When a line worker swings a fuse tube shut, a round bar on the tube runs in under a sprung brass latch and must stay caught there. Design the contact piece on the latch, which carries 100 A and holds the bar. Positions are from the centre of the seated bar.

- Bar: 7 mm diameter, level, arriving from the front. It may run 1.5 mm too far.
- Latch: 13 mm wide. Its flat underside is 5.5 mm up, from 12 mm behind to 22.5 mm in front. Its upright heel face is 12 mm behind, with an M5 bolt 9 mm below the bar's centre, head to the front.
- An M3 screw comes down through the latch 6.1 mm in front and can back the piece.
- A guide on the latch begins 16 mm below.
- The latch presses down with 70 N. Pulling the bar out should take 50 to 150 N.
- Outdoors, -40 to +40 °C; opened and closed without load. 20,000 a year.

One bent strip does three things: it leads the bar in, catches it and carries the current. The latch supplies the spring force, so the strip can be soft-springing copper: ETP, 13 x 2 mm, stamped and silvered. Its section gives 100 A / 26 mm² = 3.8 A/mm².

From the front, a toe and a 10° ramp let the bar lift the latch. The latch then drops, and a ridge 3.1 mm deep holds the bar. The ridge's rear flank slopes 50°, so that a pull can lift the latch again; whether 50 to 150 N does it must be tested.

The ridge lies under the M3 screw, which keeps it from being pressed up. The ramp passes 0.2 mm under the latch's front edge, which backs it when the bar strikes.

The leg lies flat on the heel with a 5.5 mm hole for the bolt. It stands 10 mm behind the bar's centre, so a bar that runs too far still doesn't reach it. It ends 0.5 mm above the guide.

The model, in OpenSCAD:

```openscad
// Upper contact.

$fn = 96;
eps = 0.01;

CLEAR_5 = 5.5;
BAR_D = 7;
LATCH_W = 13;
CONTACT_T = 2;
LEG_U = 10;
LEG_L = 15.5;
LUG_DROP = 9;

// the catch for the contact bar, and its lead-in
RIDGE_TURN = 50;
RIDGE_FLAT = 1.2;
RAMP_TURN = 10;
RAMP_L = 22;
TOE_TURN = 12;
TOE_L = 5;
SEAT_FLAT = (BAR_D / 2 - CONTACT_T) * tan(RIDGE_TURN / 2) + 0.03;

// straight lengths, and bends as [turn, inner radius]
CONTACT = [
    LEG_L + BAR_D / 2 - CONTACT_T,
    [-90, CONTACT_T],
    LEG_U - CONTACT_T + SEAT_FLAT,
    [-RIDGE_TURN, CONTACT_T],
    RIDGE_FLAT,
    [RIDGE_TURN + RAMP_TURN, CONTACT_T],
    RAMP_L,
    [TOE_TURN, CONTACT_T],
    TOE_L
];

function polar(r, angle, centre = [0, 0]) =
    centre + r * [cos(angle), sin(angle)];

// The points along one face of a bent strip, side off its middle line.
function edge(here, way, side, t, run, i = 0) =
    i == len(run) ? [here]
    : is_list(run[i]) ?
        let (
            turn = run[i][0],
            hand = sign(turn),
            r = run[i][1] + t / 2 - hand * side,
            centre = polar(r, way + 90 * hand, here),
            from = way - 90 * hand,
            n = ceil($fn * abs(turn) / 360)
        )
        concat(
            [for (k = [0 : n - 1]) polar(r, from + turn * k / n, centre)],
            edge(polar(r, from + turn, centre), way + turn, side, t, run, i + 1)
        )
    : concat([here], edge(polar(run[i], way, here), way, side, t, run, i + 1));

// The side section of a bent strip.
module section(start, heading, t, run) {
    left = edge(polar(t / 2, heading + 90, start), heading, t / 2, t, run);
    right = edge(polar(-t / 2, heading + 90, start), heading, -t / 2, t, run);
    polygon(concat(left, [for (i = [len(right) - 1 : -1 : 0]) right[i]]));
}

// A side outline, spread evenly across x.
module slab(width) {
    rotate([90, 0, -90])
        linear_extrude(height = width, center = true)
            children();
}

difference() {
    slab(LATCH_W)
        section([-LEG_U - CONTACT_T / 2, -LEG_L], 90, CONTACT_T, CONTACT);
    translate([0, LEG_U + CONTACT_T / 2, -LUG_DROP])
        rotate([90, 0, 0])
            cylinder(d = CLEAR_5, h = CONTACT_T + 2 * eps, center = true);
}
```
